At the top of a breaker's stack of arc plates, this piece takes the arc over from the opened contact arm and spreads it across the stack. The origin is midway along the stack's cheeks, at the runner's underside, with x away from the arm's pivot. Two insulating cheeks, 1.5 mm thick and 28 mm apart, have slots 4.1 × 0.9 mm. Those free for this piece are centred at x = -9 and 3 in one cheek, and at x = -3 and 9 in the other.

The next plate lies 1.2 mm below and ends at x = 12. A cover sheet lies 2.9 mm above. The plates below have a notch 7.2 mm wide up to x = 0, in which the 3 mm thick arm swings. Open, the arm's end face slopes from (-6.4, -18.7) to (-12.5, -6.1). The piece sees short arcs at fault current. A year's output takes 60,000.

The arc sits on the end of the open arm, below this level, so the runner has to come down to meet it. A tongue 4 mm wide hangs 10 mm down at x = -6.5. Its end stands about 3 mm from the arm, and it has 1.6 mm on each side within the plates' notch. Behind it the sheet widens to the full 28 mm and ends level with the plates at x = 12, so the arc can spread over all of them.

I trim and bend it from 0.8 mm mild steel in a progressive die, with an inner radius of one thickness, and nickel plate it against rust. Two tabs, at x = 3 and x = 9 on opposite edges, enter the cheeks and end flush with their outer faces. The cheeks trap the piece, so the tabs need no staking. A 3 mm hole pilots the strip through the die.

The part in OpenSCAD (millimetres):

```openscad
// Arc runner. Tops the stack. Its tongue hangs before the open arm's horn, takes the arc over and leads it across all the plates.

$fn = 96;
eps = 0.01;

FIBRE_T = 1.5;
PLATE_T = 0.8;
PLATE_ENDS = [-16, 12];
PLATE_W = 28;
TAB_W = 4;
TAB_XS = [-9, 3];  // on one side, and mirrored on the other
HOOK_DOWN = [[-6.5, -10], [-6.5, PLATE_T / 2], [PLATE_ENDS[1], PLATE_T / 2]];  // centre line of the runner

// Plan at height y, (X, -Z), facing up (+Y).
module to_front(y) {
    translate([0, y, 0]) rotate([-90, 0, 0]) children();
}

module span(x0, x1, y0, y1) {
    translate([x0, y0]) square([x1 - x0, y1 - y0]);
}

// Area below and right of a bend; over lengthens its open ends.
module inside_bend(path, centre, r, over = 0) {
    low = path[0][1] - over;
    end = path[2][0] + over;
    hull() {
        translate(centre) circle(r);
        polygon([[centre[0] - r, low], [end, low], [end, centre[1] + r]]);
    }
}

// Section of a strip bent down at its left end, along its centre line; radius is the inner one.
module strip(path, thickness, radius) {
    mid_r = radius + thickness / 2;
    centre = path[1] + [mid_r, -mid_r];
    difference() {
        inside_bend(path, centre, radius + thickness);
        inside_bend(path, centre, radius, eps);
    }
}

module plan() {
    difference() {
        union() {
            offset(r = 0.5) offset(delta = -0.5)
                span(-5, PLATE_ENDS[1], -PLATE_W / 2, PLATE_W / 2);
            span(-8, 0, -2, 2);
        }
        translate([PLATE_ENDS[1] - 4, 0]) circle(d = 3);  // pilot hole
    }
    for (side = [-1, 1], x = TAB_XS)
        if (side * x > 0)
            translate([side * x, side * PLATE_W / 2])
                square([TAB_W, 2 * FIBRE_T], center = true);
}

module runner() {
    intersection() {
        linear_extrude(2 * PLATE_W, center = true)
            strip(HOOK_DOWN, PLATE_T, PLATE_T);
        to_front(-12) linear_extrude(15) plan();
    }
}

runner();
```
